Above a conveyor's way out, a small mesh panel closes the machine's fence. This is the upright at each end of that panel.

- Heights from the floor: the fence's top edge is at 2,170 mm. A cover plate below the panel ends at 1,495 mm.
- The panel stands between two fence posts of 40 mm square tube, in the same plane. Each post has holes for M8 bolts at 1,600 and 1,950 mm, facing the panel.
- Level rails of 40 mm square tube join the upright at its top and bottom, and the mesh is welded between them.
- The panel must come off with ordinary tools, and one upright should serve either end.
- Load: people leaning on it.
- 40 a year.

The upright continues a fence of 40 mm tube, so the same 40 x 40 x 2 mm tube in S235 keeps the panel flush and welds simply to its rails. Sawn to 670 mm, it reaches from 1,500 to 2,170 mm, 5 mm above the cover plate.

Bolt holes of 9 mm lie 100 and 450 mm from the lower end, to meet the posts' holes at 1,600 and 1,950 mm. They go through one wall only. Clamping through both would squeeze the thin tube. Opposite each is a 20 mm hole, through which the nut and a socket reach the inside.

All holes lie on the tube's middle line, so the upright fits the other end of the panel when turned half round.

CAD program (CadQuery, mm):

```python
"""Hatch stile. Z = 0 is its lower end, 1,500 mm above the floor."""

import cadquery as cq

FENCE_TUBE = (40, 40, 2)
CLEAR = {4: 4.5, 5: 5.5, 6: 6.6, 8: 9, 10: 11, 12: 13.5, 14: 15.5, 16: 17.5}
BAR = FENCE_TUBE[0]
FENCE_Z = 100
FIELD = 975
HATCH_FIELD = 590
FENCE_H = 2 * FIELD + 3 * BAR
FENCE_BOLT_Z = (376, 1600, 1950)
ACCESS = {8: 20, 5: 12}


def box_tube(w, h, wall, length):
    outer = cq.Workplane("XY").rect(w, h).extrude(length).edges("|Z").fillet(1.5 * wall)
    inner = (
        cq.Workplane("XY")
        .rect(w - 2 * wall, h - 2 * wall)
        .extrude(length)
        .edges("|Z")
        .fillet(0.5 * wall)
    )
    return outer.cut(inner)


def stile(length, holes, section=FENCE_TUBE):
    """Its screws clamp the wall toward +X."""
    points = [(0, z) for z in holes]
    clearance = cq.Workplane("YZ").pushPoints(points).circle(CLEAR[8] / 2).extrude(BAR)
    access = cq.Workplane("YZ").pushPoints(points).circle(ACCESS[8] / 2).extrude(-BAR)
    return box_tube(*section, length).cut(clearance).cut(access)


length = HATCH_FIELD + 2 * BAR

result = stile(length, [z - FENCE_Z - FENCE_H + length for z in FENCE_BOLT_Z[1:]])
```
